This body of a robot's wrist swings ±140° on a hub at its right and carries the tool spindle in front. Measure from the point where the two axes cross. The hub's flange bears at 46 mm to the right, with an 81 mm spigot and seven M4 screws on a 44.8 mm radius, none of them toward the front. A 4 mm dowel, pressed into this body on a 45.3 mm radius, 117° from the front by way of the top, sets the hub's angle. A mitre wheel on the swing axis and its mate on the spindle, both 79 mm across, begin 32 mm from the centre and run in oil. In front, at 58 mm, come an 86 mm bearing clamp ring, 4 mm deep, and four M4 screws on a 47.5 mm radius. A 55 mm sleeve, pressed in behind the spindle's gear, lines a 50 mm way for the welding hose, which must be open to the rear. A fixed gear case starts 54 mm to the right. Peak torque is 58 N m; 5,000 a year.

A cheek on the right takes the hub, and a block in front takes the spindle, so the rear stays open for the hose. Two round rooms, each 81 mm across, hold the gears and break into one another where the teeth mesh.

The cheek's room is 15.7 mm deep. Its floor, 3.3 mm thick, parts oil from hose, and two 12 mm ribs stiffen it toward the block. Round the spindle's gear the walls are 4 to 5 mm; the block ahead of it has about 8 mm above and below.

Cheek and block form an L that would waste much metal if milled from solid, so at this volume it is an A356 gravity die casting with 1° of draft outside. The cheek's room is cored, and the front one is bored. Both joint faces and all fits are milled, so that the gear axes cross truly. Seven M4 screws hold 7 × 4 kN × 0.12 × 0.045 m = 150 N m by friction, over twice the peak.

CAD program (CadQuery, mm):

```python
"""Wrist housing."""

import math
import cadquery as cq

DRAFT, STOCK, LEAD = 1, 3, 0.5  # castings' draft and machining stock; lead-in chamfer

WRIST_RADIUS = 50
GEAR_ROOM = 81
SCREW_RING = 45.3
CHEEK_FACE = 27
CHEEK_BACK = 46
MITRE_FLOOR = 30.3
COLLAR_BACK = 26
BLOCK_BACK = 44
BLOCK_FACE = 58
CASE_SEAL_D = 55
CLAMP6_D = 86

PARTING = 2 - CHEEK_BACK
FRONT = BLOCK_FACE + STOCK + 1


def root_radius(radius, left):
    """The corner radius on the parting plane that the draft brings down to radius at y = left."""
    return radius + (left - PARTING) * math.tan(math.radians(DRAFT))


def lump(sketch, left):
    """Part of a casting: an outline on the parting plane, drawn with draft to y = left."""
    parting = cq.Plane(origin=(0, PARTING, 0), xDir=(1, 0, 0), normal=(0, 1, 0))
    return cq.Workplane(parting).placeSketch(sketch).extrude(left - PARTING, taper=DRAFT)


def oblong(x0, x1, width, left, radius, z=0):
    """A lump with a rectangular outline."""
    sketch = (
        cq.Sketch()
        .push([((x0 + x1) / 2, z)])
        .rect(x1 - x0, width)
        .reset()
        .vertices()
        .fillet(root_radius(radius, left))
    )
    return lump(sketch, left)


def arch(points, radius):
    """A view along x, of (y, z) points, with its two leftmost corners rounded."""
    return cq.Workplane("YZ").polyline(points).close().extrude(80).edges("|X and >Y").fillet(radius)


def wrist_housing_casting():
    cheek = (
        cq.Sketch()
        .polygon([
            (FRONT, WRIST_RADIUS), (-22, WRIST_RADIUS), (-49.5, 23), (-52, 0),
            (-49.5, -23), (-22, -WRIST_RADIUS), (FRONT, -WRIST_RADIUS), (FRONT, WRIST_RADIUS),
        ])
        .vertices("<X")
        .fillet(60)
        .reset()
        .vertices(cq.selectors.BoxSelector((-50, -51, -1), (-21, -22, 1))
                  + cq.selectors.BoxSelector((-50, 22, -1), (-21, 51, 1))
                  + cq.selectors.BoxSelector((FRONT - 1, -51, -1), (FRONT + 1, 51, 1)))
        .fillet(root_radius(3, -CHEEK_FACE))
    )
    housing = lump(cheek, -CHEEK_FACE).faces(">Y").edges().fillet(2)
    housing = housing.union(
        cq.Workplane("XZ", origin=(0, PARTING, 0)).placeSketch(cheek).extrude(CHEEK_BACK + PARTING, taper=DRAFT)
    )

    block = oblong(BLOCK_BACK, FRONT - 0.3, 98, 50, 3)
    housing = housing.union(block.intersect(arch([(46, 50), (-60, 50), (-60, -50), (46, -50)], 28)))

    collar = oblong(COLLAR_BACK - 1, BLOCK_BACK + 5, 92, 50, 3)
    housing = housing.union(collar.intersect(arch([(44.5, 45.5), (-60, 47), (-60, -47), (44.5, -45.5)], 44)))

    # flat on the collar
    housing = housing.union(oblong(COLLAR_BACK, BLOCK_BACK + 8, 42, 45.7, 3).faces(">Y").edges().fillet(1.5))

    # ribs
    rib_view = (
        cq.Workplane("XY")
        .polyline([(-27, -50), (-27, -CHEEK_FACE - 1), (14, -17), (40, -8), (40, -50)])
        .close()
        .extrude(60, both=True)
    )
    for z in (-34, 34):
        housing = housing.union(oblong(-30, BLOCK_BACK, 12, 0, 2, z).intersect(rib_view))
    return housing


def make_wrist_housing():
    # nose face
    nose_stock = cq.Workplane("YZ", origin=(BLOCK_FACE, 0, 0)).rect(120, 120).extrude(STOCK + 2)

    # mitre wheel room
    r = GEAR_ROOM / 2
    wheel_room = (
        cq.Workplane("XY")
        .polyline([
            (0, -CHEEK_BACK), (r + LEAD, -CHEEK_BACK), (r, -CHEEK_BACK + LEAD),
            (r, -MITRE_FLOOR), (0, -MITRE_FLOOR),
        ])
        .close()
        .revolve(360, (0, 0, 0), (0, 1, 0))
    )

    # mitre ring room
    ring_room = (
        cq.Workplane("XY")
        .polyline([
            (BLOCK_FACE, 0),
            (BLOCK_FACE, CLAMP6_D / 2 + LEAD),
            (BLOCK_FACE - LEAD, CLAMP6_D / 2),
            (BLOCK_FACE - 4, CLAMP6_D / 2),
            (BLOCK_FACE - 4, r),
            (MITRE_FLOOR, r),
            (MITRE_FLOOR, CASE_SEAL_D / 2 + LEAD),
            (MITRE_FLOOR - LEAD, CASE_SEAL_D / 2),
            (COLLAR_BACK - 2, CASE_SEAL_D / 2),
            (COLLAR_BACK - 2, 0),
        ])
        .close()
        .revolve(360, (0, 0, 0), (1, 0, 0))
    )

    # zero mark
    mark = cq.Workplane("XY", origin=(0, -CHEEK_FACE - 5, -WRIST_RADIUS + 2)).circle(1.25).extrude(-3.5)

    housing = wrist_housing_casting().cut(nose_stock).cut(wheel_room).cut(ring_room).cut(mark)

    hub_face = cq.Workplane("XZ", origin=(0, -CHEEK_BACK, 0))
    nose_face = cq.Workplane("YZ", origin=(BLOCK_FACE, 0, 0))
    dowel = math.radians(117)
    return (
        housing
        # hub screws
        .copyWorkplane(hub_face)
        .polarArray(SCREW_RING - 0.5, 54, 252, 7)
        .cboreHole(3.3, 4, 9, 10.5)
        # hub dowel
        .copyWorkplane(hub_face)
        .pushPoints([(SCREW_RING * math.cos(dowel), SCREW_RING * math.sin(dowel))])
        .cskHole(4, 4.6, 90, 6)
        # nose screws
        .copyWorkplane(nose_face)
        .polarArray(47.5, 45, 360, 4)
        .cboreHole(3.3, 4, 8.5, 10)
    )


result = make_wrist_housing()
```
